A robot vacuum's drive wheel hangs on this shaft, which also brings it the torque, 1.12 N m when jammed. From the gear-side face of the rear bush, positive toward the front, the rear bush (6 mm bore) runs from 0 to −4.5 and the front one (3 mm bore) from 16 to 20.5; between them sits a nylon gear whose hub fills 0.2 to 15, pushed on from the front, then a DIN 6799 clip of size 2.3, 0.6 thick, at 15.2. The wheel's ABS hub will be moulded round the rear end, between −4.9 and −13, and the tyre, 35 mm in radius with its middle at −3, brings 18 N, 54 N in drops and 18 N sideways. Floors are gritty and wet, and 500,000 shafts are made a year.

Grit and water call for a hard, stainless journal, so I take 420, hardened, with both journals ground to 0.04 mm under their bores.

Nylon swells and ABS is soft, so neither can be trusted to a round press fit. The gear sits on a 4 mm square, 12 mm long, which ends in a shoulder. The wheel's hub closes round a head 7 mm across flats and 3.8 mm thick. Cold heading forms both; the head takes only about 6.6 mm of 6 mm wire.

Torsion in the square is 1,120 / (0.208 × 4³) = 84 MPa. A skid puts 18 × 35 / 20.5 = 31 N on the front bush, which bends the clip groove, 2.3 mm thick and 3.1 mm from that bush's middle, to about 80 MPa. Hardened 420 bears many times that. Everything steps down toward the front, so the gear goes on from there, and the clip then goes in from the side.

The part in FreeCAD (millimetres):

```python
"""Output shaft. Stands in the wheel's hub and carries the output gear.
z points to the front; the rear bush's gear-side face, from which the brief measures, is at z = -7."""

import FreeCAD as App
import Part
from FreeCAD import Vector

LEAD_IN = 0.3
OUTPUT_HUB_Z = 8
END_PLAY = 0.15
SHAFT_D = 6
NOSE_D = 3
SHAFT_TOP = 13.3
SHAFT_END = -18.2
JOURNAL_PLAY = 0.04
HEAD_D, HEAD_SQUARE, HEAD_Z = 9.4, 7, -14.4  # the hub is moulded round this head
GEAR_SEAT_D = 5.4
GEAR_SQUARE = 4
GEAR_SEAT_Z = (-6.8, 5.2)
NOSE_Z = GEAR_SEAT_Z[1] + 1.6
CLIP_GROOVE_D = 2.3
CLIP = 0.6
GROOVE_PLAY = 0.05
CLIP_Z = OUTPUT_HUB_Z + END_PLAY + GROOVE_PLAY
GROOVE_Z = (CLIP_Z - GROOVE_PLAY, CLIP_Z + CLIP)


def disc(radius, low, high):
    return Part.makeCylinder(radius, high - low, Vector(0, 0, low))


def section(corners):
    """A half section of (radius, z) corners, to be revolved about the z axis."""
    points = [Vector(x, 0, z) for x, z in corners]
    return Part.Face(Part.makePolygon(points + points[:1]))


def shaft_profile():
    """Radius and z from the nose to the head, without the flats and the groove."""
    nose, journal = ((diameter - JOURNAL_PLAY) / 2 for diameter in (NOSE_D, SHAFT_D))
    seat, head, (low, high) = GEAR_SEAT_D / 2, HEAD_D / 2, GEAR_SEAT_Z
    return [(0, SHAFT_TOP), (nose - LEAD_IN, SHAFT_TOP), (nose, SHAFT_TOP - LEAD_IN), (nose, NOSE_Z), (seat, high), (seat, low), (journal, low - LEAD_IN),
            (journal, HEAD_Z + LEAD_IN), (journal + LEAD_IN, HEAD_Z), (head, HEAD_Z), (head, SHAFT_END + LEAD_IN), (head - LEAD_IN, SHAFT_END), (0, SHAFT_END)]


shaft = section(shaft_profile()).revolve(Vector(0, 0, 0), Vector(0, 0, 1), 360)
for square, low, high in ((HEAD_SQUARE, SHAFT_END, HEAD_Z), (GEAR_SQUARE, GEAR_SEAT_Z[0], NOSE_Z)):
    core = Part.makeBox(square, square, high - low, Vector(-square / 2, -square / 2, low))
    shaft = shaft.cut(disc(HEAD_D, low, high).cut(core))
low, high = GROOVE_Z
shaft = shaft.cut(disc(NOSE_D, low, high).cut(disc(CLIP_GROOVE_D / 2, low, high)))

result = shaft.removeSplitter()
Part.show(result)
```
